- Carries the left rail of a microscope carriage over a gap through which a tray swings. Datum: exposure axis x = y = 0; z = 0 on the supports.
- Supports: a wall at x -200 to -170, y 48 to 322, and a post at x -265 to -247, y -185 to -140.
- The rail is 15 mm wide and 480 long, on x -185 from y -165 to 315. Its seat is at z 20, and its M4 screws reach 10.3 mm into the bed.
- Each carriage block brings 40 N; the front one comes forward to y -32.
- Masks up to 6.35 mm thick swing beneath, about a pivot at (118, -162). Their corners pass 325 mm from it, with their tops at z 5.4.
- The carriage's drive runs outside x -200, from y 0 to the rear.
- Two sensors for the ends of the carriage's travel sit on the bed's outer face, at z 14. Each has two M2.5 screws: at y 56 and 64, and at y 296 and 304.
- Two 6 mm dowels stand 10 mm out of the wall on x -185, at y 120 and 312.
- The mask frame is tied to the bed at y -95, and pulls up with 42 N.
- Cleanroom; 40 a year.

Between post and wall the bed has nothing under it for 188 mm, so it has to be a beam as well as a seat. I mill it from 6061 plate, 20 mm thick, and anodise it. Rail seat and threads are cut in one set-up.

Its outline is an L. The long leg is 30 mm wide, as wide as the wall, and leaves the drive free beside it. At the front it widens to 95 mm to reach the post.

At full thickness the underside would lie at z 0, and even a 3 mm mask would hit it. I cut a relief 6 mm deep from below, with a radius of 340 mm about the pivot. The thickest mask then has 0.6 mm above it and 15 mm beyond its corners. The relief can hardly be deeper: 14 mm remain, and the holes for the rail's threads go down 13.1 mm.

The M6 screws into the wall are sunk 7 mm, so their heads lie under the rail.

The part in OpenSCAD (millimetres):

```openscad
// Left rail bed. Sizes are from the exposure axis and the floor, with the supports at z 1074.
// The finished bed is then moved: its origin is the middle of its overall length and width, at x -217.5, y 68.5 from that axis, level with its underside.

$fn = 96;
eps = 0.01;

// Sizes of holes by thread
PITCH_M25 = 0.45;
PITCH_M4 = 0.7;
CORE_M25 = 2;
CORE_M4 = 3.3;
CLEARANCE_M4 = 4.5;
CLEARANCE_M6 = 6.6;
COUNTERBORE_M4 = 8;
COUNTERBORE_M6 = 11;
PRESS = 0.02;  // the dowels' holes are this much over size, to slip on

RAIL_PITCH = 60;
RAIL_HIGH = 15;
RAIL_SINK = 5.3;
SENSOR_HOLES = [9, 17];
SENSOR_T = 6;
SENSOR_SINK = 3;

// Spans are [from, to] along x, y and z
WALL_IN = 170;
WALL_OUT = 200;
WALL_TOP = 1074;
BED_TOP = 1094;
PORTAL_Y = 322;
WALL_X = (WALL_IN + WALL_OUT) / 2;
SWING_SLOT_X = -247;
LEFT_WALL_Y0 = -110;
FRONT_POST = [[-265, -218], [-185, -140]];
LEFT_BED = [[FRONT_POST.x[0], -WALL_IN], [FRONT_POST.y[0], PORTAL_Y], [WALL_TOP, BED_TOP]];

DOWEL_D = 6;
DOWEL_L = 20;
DOWEL_Y = 120;
DOWEL_SLOT_Y = 312;
POST_SCREW_X = (FRONT_POST.x[0] + SWING_SLOT_X) / 2;
POST_SCREW_Y = (FRONT_POST.y[0] + FRONT_POST.y[1]) / 2;
BED_SCREWS_Y = [85, 195, 255];

PIVOT_X = 118;
PIVOT_Y = -162;
MASK_SWEEP = 340;
BED_RELIEF = 6;  // the left rail bed is relieved round the pivot, so that masks to 6.35 thick swing in beneath it
STAY_Y = -95;
STAY_Z = 1087.5;
LONG_RAIL = 480;
LONG_RAIL_Y = 75;
CARRIAGE_TRAVEL = 200;
CARRIAGE_NUT_HOLDER_Y = [270, 290];
SCREW_STEADY_Y1 = CARRIAGE_NUT_HOLDER_Y[0] - CARRIAGE_TRAVEL;
CARRIAGE_SENSOR_Y = SCREW_STEADY_Y1 + 3;
PARK_SENSOR_Y = CARRIAGE_NUT_HOLDER_Y[1] - 3;  // this sensor lets the exposure lamp light only with the carriage parked
SENSOR_Z = BED_TOP - 6;

function arc(middle, r, from, to, steps = 24) =
    [for (k = [0:steps]) let (a = from + (to - from) * k / steps) middle + r * [cos(a), sin(a)]];

module outline() {
    polygon(concat(
        [[LEFT_BED.x[0], LEFT_BED.y[0]]],
        arc([LEFT_BED.x[1] - 3, LEFT_BED.y[0] + 3], 3, -90, 0),
        [[LEFT_BED.x[1], LEFT_BED.y[1]], [-WALL_OUT, LEFT_BED.y[1]]],
        arc([-WALL_OUT - 9, LEFT_WALL_Y0 + 9], 9, 0, -90),
        [[LEFT_BED.x[0], LEFT_WALL_Y0]]
    ));
}

// Clearance hole with its counterbore, down from the face that the screw enters
module drill(clearance, counterbore, length, sink) {
    translate([0, 0, -sink - length])
        cylinder(d = clearance, h = length + eps);
    translate([0, 0, -sink])
        cylinder(d = counterbore, h = sink + eps);
}

// Blind tapped hole for a screw that reaches so far: the thread runs 2 pitches further, and the core hole 2 more.
module tapped(d, pitch, core, reach) {
    translate([0, 0, -reach - 4 * pitch])
        cylinder(d = core, h = 2 * pitch + eps);
    translate([0, 0, -reach - 2 * pitch])
        cylinder(d = d, h = reach + 2 * pitch);
}

module dowel_holes() {
    depth = DOWEL_L / 2 + 1.5;
    d = DOWEL_D + PRESS;
    translate([-WALL_X, DOWEL_Y, WALL_TOP - eps])
        cylinder(d = d, h = depth + eps);
    // slot along the line of the dowels
    travel = 1.5 * DOWEL_D - d;
    translate([-WALL_X, DOWEL_SLOT_Y, WALL_TOP - eps])
        hull()
            for (side = [-1, 1])
                translate([0, side * travel / 2, 0])
                    cylinder(d = d, h = depth + eps);
}

module long_rail_holes() {
    count = floor((LONG_RAIL - 12) / RAIL_PITCH) + 1;
    for (k = [0:count - 1])
        translate([-WALL_X, LONG_RAIL_Y + RAIL_PITCH * (k - (count - 1) / 2), BED_TOP + RAIL_HIGH - RAIL_SINK])
            tapped(4, PITCH_M4, CORE_M4, 20);
}

module sensor_holes() {
    for (hole = SENSOR_HOLES, y = [CARRIAGE_SENSOR_Y - hole, PARK_SENSOR_Y + hole])
        translate([-WALL_OUT - SENSOR_T + SENSOR_SINK, y, SENSOR_Z])
            rotate([0, -90, 0])
                tapped(2.5, PITCH_M25, CORE_M25, 8);
}

translate([-(LEFT_BED.x[0] + LEFT_BED.x[1]) / 2, -(LEFT_BED.y[0] + LEFT_BED.y[1]) / 2, -WALL_TOP])
    difference() {
        translate([0, 0, WALL_TOP])
            linear_extrude(BED_TOP - WALL_TOP)
                outline();

        translate([PIVOT_X, PIVOT_Y, WALL_TOP - eps])
            cylinder(r = MASK_SWEEP, h = BED_RELIEF + eps, $fn = 720);

        // Bed screws
        for (y = BED_SCREWS_Y)
            translate([-WALL_X, y, BED_TOP])
                drill(CLEARANCE_M6, COUNTERBORE_M6, 25, 7);

        // Post screws
        for (side = [-1, 1])
            translate([POST_SCREW_X, POST_SCREW_Y + side * 12, BED_TOP])
                drill(CLEARANCE_M6, COUNTERBORE_M6, 25, 7);

        // Stay screw
        translate([-WALL_OUT, STAY_Y, STAY_Z])
            rotate([0, -90, 0])
                drill(CLEARANCE_M4, COUNTERBORE_M4, 45, 8);

        dowel_holes();
        long_rail_holes();
        sensor_holes();
    }
```
